This is the flooded lower body of a tracked pool robot; 20,000 are needed a year. Datum: floor level, midway between the axles, x right, y rear, z up, in mm. Brush rollers of radius 47 turn at y ±135, z 42. Side supports lie on faces at x ±158, each with four screws at (y, z) (−68, 66), (66, 68), (−28, 44) and (52, 38). The motor block is screwed down at (±50, 60) and (±120, 111), z 114, and its gearing reaches down within x −15 to 39, y 95 to 150. The upper shell is screwed on at (±70, −140), z 198.5, and (±125.5, 69.5), z 177.5; lifting pulls the rear pair with 85 N each. A hand-lowered filter basket rests at z 34, and its inlet collar, bore 155 × 31, is centred at y 12. The part must let water in there and drain fast when lifted. Under its floor two skirts plug in at y −12 and 72, each with eight 4 mm plugs at x ±20, ±60, ±100 and ±140, and a drain flap is screwed on at x −60, 0 and 60, y −30. It sees chlorinated water and sun.

One moulded tub joins all these neighbours in fixed positions. ASA stands sun and pool water, and 20,000 a year carries a mould with a slide for each flank's bosses.

- **Walls** are 3 mm; the flanks, drafted inside, run from 2.6 mm under their step to 3.7 mm at the floor. The floor lies at z 12, and arches of radius 51 clear the brushes by 4 mm.
- **Screw towers** are hollow from below, 13.5 mm outside and 8.8 inside at the top, so tall posts don't become thick lumps. Each ends in a 7.6 mm boss with a 3.1 mm pilot; 85 N over its 38 mm² is 2.2 MPa.
- **Intake** is a collar of 150 × 26 mm that rises into the basket's collar with about 0.35 mm of room per side. Six leaning ribs steer the basket there, and two more carry it.
- **Gearing** passes through a walled window up to z 112.
- **Draining** uses four openings of 32 × 22 mm, with studs for a flap.

CAD program (FreeCAD, mm):

```python
"""Chassis."""

import FreeCAD as App
import Part
from FreeCAD import Vector
from math import asin, cos, degrees, radians, sin, sqrt, tan

WALL = 2.5
DRAFT = 1
RIB = 1.5
BOSS_D = 7.6
PILOT_D = 3.1
SMALL_BOSS_D = 6
SMALL_PILOT_D = 2.3
TOWER_D, TOWER_BORE, TOWER_BOSS, TOWER_DRAFT = 13.5, 8.8, 18, 0.7  # hollow screw towers with a boss on top
SPIGOT = 2
AXLE_Y, AXLE_Z = 135, 42
SIDE_X = 158  # face of the chassis that a side support lies on
SIDE_SCREWS = [(-68, 66), (66, 68), (-28, 44), (52, 38)]
SIDE_BOSS_L = 14
TUBE_END = 154
REAR_BRUSH_L = 114
SLOPE = 0.25
BELT_LINE = (42, 173.5, 0.26, 0.03, 40)
STEP_LINE = (45, 135, SLOPE, 0.45, 18)
BELT = [(0, -177, 115), (168, -167, 118), (171, 42, 173.5), (165, 172, 169.5), (0, 175, 169.5)]
KEEL = [(0, -149, 12), (160, -140, 12), (161, 42, 12), (159, 147, 12), (0, 151, 12)]
BLENDS = [(0.59, 0.41), (0.28, 0.2), (0.3, 0.5), (0.37, 0.63)]  # share of each edge that its two corners round off
CHASSIS_WALL = 3
OVERHANG = 0.8
FLOOR_Z, ARCH_R, LIP_Z = 12, 51, 86
SHELL_SCREWS = [(x * s, y, z) for x, y, z in ((70, -140, 201), (125.5, 69.5, 180)) for s in (-1, 1)]  # seats of the upper shell's screw heads, WALL above the tower tops
INTAKE_W, INTAKE_L, INTAKE_Y, THROAT_Z = 150, 26, 12, 52
SKIRT_YS = (-12, 72)
SKIRT_PLUG_XS, SKIRT_PLUG_D = range(-140, 141, 40), 4
SPRUE_Y, SPRUE_D = 42, 3.8  # the pip through which the chassis is filled
DRAIN_Y, DRAIN_XS, DRAIN_SCREW_Y, FLAP_SCREW_XS = -54, (-57, -19, 19, 57), -30, (-60, 0, 60)
FLAP_HOLE_D = 5
FLAP_SEAT = 1.2
BASKET = (110, -124, 44)  # half width, front and rear of its wall at BASKET_REF_Z
BASKET_REF_Z = 250
BASKET_Z = 34
BASKET_DRAFT = 1.5
BASKET_CHAMFER = ((-122, 116), (-57, BASKET_Z))  # clears the front brush
BASKET_PLAY = 1
LEAD_IN = 14
LEAD_IN_H = 28
MOTOR_Y = 109
WORM_MODULE = 1.25
WORM_D = 12
WORM_WHEEL_TEETH = 24
WORM_ANGLE = degrees(asin(WORM_MODULE / WORM_D))
WORM_WHEEL_R = WORM_MODULE * WORM_WHEEL_TEETH / 2 / cos(radians(WORM_ANGLE))
OUTPUT_Y = MOTOR_Y + WORM_D / 2 + WORM_WHEEL_R + 0.05
GEAR_HUB = TUBE_END - REAR_BRUSH_L
GUARD_HALF = 20.5
CASE_Z = 112
CASE_MOUNTS = [(s * x, y, CASE_Z + SPIGOT + WALL) for x, y in ((50, 60), (120, 111)) for s in (-1, 1)]  # seats of the motor block's screw heads, WALL above the tower tops
REACH = 260  # further than any piece
UP = Vector(0, 0, 1)


def slope(angle):
    return tan(radians(angle))


def peg(at, d, z0, z1, draft=DRAFT, axis=UP):
    """A round boss or hole on an axis through a point: d across at z0, narrowing toward z1."""
    length = abs(z1 - z0)
    base = at + axis * z0
    direction = axis if z1 > z0 else axis * -1
    if draft:
        return Part.makeCone(d / 2, d / 2 - length * slope(draft), length, base, direction)
    return Part.makeCylinder(d / 2, length, base, direction)


def pilot(at, d, mouth, floor, axis=UP):
    """A cored hole for a thread-forming screw: d across at its middle."""
    return peg(at, d + abs(floor - mouth) * slope(0.5), mouth, floor, 0.5, axis)


def oblong(x0, x1, y0, y1, r, z):
    """A rectangular wire at height z, with its corners rounded."""
    if not r:
        return Part.makePolygon([Vector(x0, y0, z), Vector(x1, y0, z), Vector(x1, y1, z), Vector(x0, y1, z), Vector(x0, y0, z)])
    centres = [(x1 - r, y0 + r, 270), (x1 - r, y1 - r, 0), (x0 + r, y1 - r, 90), (x0 + r, y0 + r, 180)]
    arcs = [Part.makeCircle(r, Vector(x, y, z), UP, a, a + 90) for x, y, a in centres]
    edges = []
    for k, arc in enumerate(arcs):
        edges += [Part.makeLine(arcs[k - 1].Vertexes[-1].Point, arc.Vertexes[0].Point), arc]
    return Part.Wire(edges)


def drawn(sides, z0, z1, draft=0):
    """The oblong (x0, x1, y0, y1, r) at z0, drawn to z1; a positive draft narrows it on the way, a negative one widens it."""
    x0, x1, y0, y1, r = sides
    start = oblong(x0, x1, y0, y1, r, z0)
    if not draft:
        return Part.Face(start).extrude(Vector(0, 0, z1 - z0))
    by = -abs(z1 - z0) * slope(draft)
    end = oblong(x0 - by, x1 + by, y0 - by, y1 + by, r + by if r else 0, z1)
    return Part.makeLoft([start, end], True, True)


def across(face):
    """A side view in the YZ plane, drawn across the robot."""
    return face.translated(Vector(-REACH, 0, 0)).extrude(Vector(2 * REACH, 0, 0))


def both_sides(*solids):
    return [*solids, *(s.mirror(Vector(0, 0, 0), Vector(1, 0, 0)) for s in solids)]


def bezier(*poles):
    curve = Part.BezierCurve()
    curve.setPoles(list(poles))
    return curve.toShape()


def height(y, line):
    apex_y, apex_z, rise, fall, blend = line
    d = y - apex_y
    return apex_z + (rise if d < 0 else -fall) * d - (rise + fall) * max(blend - abs(d), 0) ** 2 / (4 * blend)


def line_face(line, lift=0):
    apex_y, apex_z, _, _, blend = line
    a, b, c, d = (Vector(0, y, height(y, line) + lift) for y in (-REACH, apex_y - blend, apex_y + blend, REACH))
    foot = Part.makePolygon([c, d, Vector(0, REACH, -100), Vector(0, -REACH, -100), a, b])
    return Part.Face(Part.Wire([bezier(b, Vector(0, apex_y, apex_z + lift), c), *foot.Edges]))


def under(line, lift=0):
    """All that lies below a body line."""
    return across(line_face(line, lift))


def inset(corners, by):
    return [(x and x - by, y + by * (1, 1, 0, -1, -1)[k], z) for k, (x, y, z) in enumerate(corners)]


def contour(corners):
    """A closed outline round five corners and their mirror images, each corner blended."""
    loop = [Vector(*c) for c in corners] + [Vector(-x, y, z) for x, y, z in corners[3:0:-1]]
    shares = BLENDS + [b[::-1] for b in BLENDS[::-1]]
    edges = []
    for k, here in enumerate(loop):
        ahead = loop[(k + 1) % 8]
        leave, arrive = here + (ahead - here) * shares[k][0], ahead + (here - ahead) * shares[k][1]
        edges.append(bezier(here + (loop[k - 1] - here) * shares[k - 1][1], here, leave))
        if sum(shares[k]) < 0.99:
            edges.append(Part.makeLine(leave, arrive))
    return Part.Wire(edges)


def hull(lower, upper, z0, z1):
    """The ruled body through two outlines, from z0 to z1."""
    def level(z):
        return [(a[0] + (b[0] - a[0]) * t, a[1] + (b[1] - a[1]) * t, z) for a, b in zip(lower, upper) for t in [(z - a[2]) / (b[2] - a[2])]]
    return Part.makeLoft([contour(level(z0)), contour(level(z1))], True, True)


def arches(wall=0):
    """The room of the two brushes under the chassis."""
    r, lean = ARCH_R + wall, radians(8)
    lip_z = LIP_Z + wall
    touch = Vector(0, AXLE_Y - r * cos(lean), AXLE_Z + r * sin(lean))
    lip = Vector(0, AXLE_Y + sqrt(r ** 2 - (lip_z - AXLE_Z) ** 2), lip_z)
    roof = Part.Arc(touch, Vector(0, AXLE_Y, AXLE_Z + r), lip).toShape()
    rest = Part.makePolygon([lip, Vector(0, REACH, lip_z), Vector(0, REACH, -20),
                             Vector(0, touch.y - (touch.z + 20) * tan(lean), -20), touch])
    rear = across(Part.Face(Part.Wire([roof, *rest.Edges])))
    return [rear, rear.mirror(Vector(0, 0, 0), Vector(0, 1, 0))]


def chassis_body(wall=0, top=200):
    """The tub's outside, or with a wall the room in it, before its top edge is cut."""
    body = hull(inset(KEEL, wall), inset(BELT, wall + OVERHANG), FLOOR_Z + wall, top)
    step = line_face(STEP_LINE, wall).translated(Vector(SIDE_X - 10, 0, -3))
    lean = slope(0.55) if wall else 0
    low, high = (Vector(SIDE_X - wall * 0.85 + (z - STEP_LINE[1]) * lean, -REACH, z) for z in (-REACH, REACH))
    flank = Part.makePolygon([low, high, Vector(REACH, -REACH, REACH), Vector(REACH, -REACH, -REACH), low])
    recess = step.extrude(Vector(40, 0, 12)).common(Part.Face(flank).extrude(Vector(0, 2 * REACH, 0)))
    return body.cut(arches(wall)).cut(both_sides(recess))


def tower_tops():
    return [(x, y, seat - WALL) for x, y, seat in SHELL_SCREWS + CASE_MOUNTS]


def gear_window(out=0):
    """Where the gearbox and pinion reach down to the roller gear."""
    return -17 - out, GEAR_HUB + 1 + out, 94.5 - out, OUTPUT_Y + GUARD_HALF + out, 3 + out


def throat(out=0):
    return -INTAKE_W / 2 - out, INTAKE_W / 2 + out, INTAKE_Y - INTAKE_L / 2 - out, INTAKE_Y + INTAKE_L / 2 + out, 5 + out


def guide_rib(wall, foot, hold):
    """A rib along y that stands before a wall of the basket from foot to hold, and leans away above it."""
    def beside(z, out=0):
        return Vector(0, wall + BASKET_PLAY + out + (z - BASKET_REF_Z) * slope(BASKET_DRAFT), z)
    top = hold + LEAD_IN_H
    back = beside(top, LEAD_IN + 3)
    side_view = Part.makePolygon([beside(foot), beside(hold), beside(top, LEAD_IN), back,
                                  Vector(0, back.y + (top - foot) * slope(DRAFT), foot), beside(foot)])
    return across(Part.Face(side_view)).common(drawn((-0.6, 0.6, 0, REACH, 0), top, foot, -0.5))


def basket_guides():
    """They bring the basket's collar within 1.5 of the throat before the two meet; those at front and rear lean on screw towers."""
    half, front, rear = BASKET
    hold = THROAT_Z + 4
    origin = Vector(0, 0, 0)
    ribs = []
    for side in (-1, 1):
        ribs += [guide_rib(half, FLOOR_Z + 1, hold).rotated(origin, UP, -90 * side).translated(Vector(0, INTAKE_Y, 0)),
                 guide_rib(rear, FLOOR_Z + 1, hold).translated(Vector(side * CASE_MOUNTS[1][0], 0, 0)),
                 guide_rib(-front, LIP_Z, hold + BASKET_CHAMFER[0][1] - BASKET_Z).rotated(origin, UP, 180).translated(Vector(side * SHELL_SCREWS[1][0], 0, 0))]
    return ribs


chassis = chassis_body().common(under(BELT_LINE, -0.15))
chassis = chassis.cut(chassis_body(CHASSIS_WALL, 205))

# Screw towers, gear collar, intake throat, and the ribs that guide and carry the basket
inside = [peg(Vector(x, y, 0), TOWER_D, z - TOWER_BOSS, FLOOR_Z + 1, -TOWER_DRAFT) for x, y, z in tower_tops()]
inside.append(drawn(gear_window(2.2), CASE_Z - 0.2, 50, -0.6))
brush_room = arches(CHASSIS_WALL / 2)
chassis = chassis.fuse([s.cut(brush_room) for s in inside + basket_guides()])
chassis = chassis.fuse([drawn(throat(2.2), THROAT_Z - 2, FLOOR_Z + 1, -DRAFT),
                        drawn(throat(2.2), THROAT_Z - 2, THROAT_Z, 25),
                        *both_sides(drawn((86, 86 + RIB, -52, 34, 0), BASKET_Z, FLOOR_Z + 1, -0.6))])
chassis = chassis.cut([drawn(gear_window(), CASE_Z, 45, -0.6),
                       drawn(throat(), THROAT_Z + 1, FLOOR_Z - 1, -DRAFT)])

# Holes for the skirts' plugs, and the quick drain
holes = [peg(Vector(x, y, 0), SKIRT_PLUG_D, FLOOR_Z - 1, FLOOR_Z + CHASSIS_WALL + 0.1, 0) for x in SKIRT_PLUG_XS for y in SKIRT_YS]
pegs = [peg(Vector(0, SPRUE_Y, 0), SPRUE_D, FLOOR_Z + 0.5, FLOOR_Z - FLAP_SEAT)]
for x, y, z in tower_tops():
    at = Vector(x, y, 0)
    holes.append(peg(at, TOWER_BORE, z - TOWER_BOSS - WALL, FLOOR_Z - 1, -TOWER_DRAFT))
    pegs.append(peg(at, BOSS_D, z, z - TOWER_BOSS - 0.5, -DRAFT))
    holes.append(pilot(at, PILOT_D, z + 1, z - 15))
holes += [drawn((x - 16, x + 16, DRAIN_Y - 11, DRAIN_Y + 11, 3), FLOOR_Z - 1, FLOOR_Z + 4) for x in DRAIN_XS]
for x in FLAP_SCREW_XS:
    at = Vector(x, DRAIN_SCREW_Y, 0)
    pegs.append(peg(at, SMALL_BOSS_D + 0.3, FLOOR_Z + 1, FLOOR_Z + 11))
    pegs.append(peg(at, FLAP_HOLE_D, FLOOR_Z + 0.5, FLOOR_Z - FLAP_SEAT))
    holes.append(pilot(at, SMALL_PILOT_D, FLOOR_Z - 2, FLOOR_Z + 9))

# Bosses that locate and hold the side supports
for side in (-1, 1):
    axis = Vector(side, 0, 0)
    for y, z in SIDE_SCREWS:
        at = Vector(side * SIDE_X, y, z)
        pegs.append(peg(at, BOSS_D + 0.4, -0.5, SIDE_BOSS_L, DRAFT, axis))
        holes.append(pilot(at, PILOT_D, SIDE_BOSS_L + 1, -0.3, axis))

result = chassis.fuse(pegs).cut(holes).removeSplitter()
Part.show(result)
```
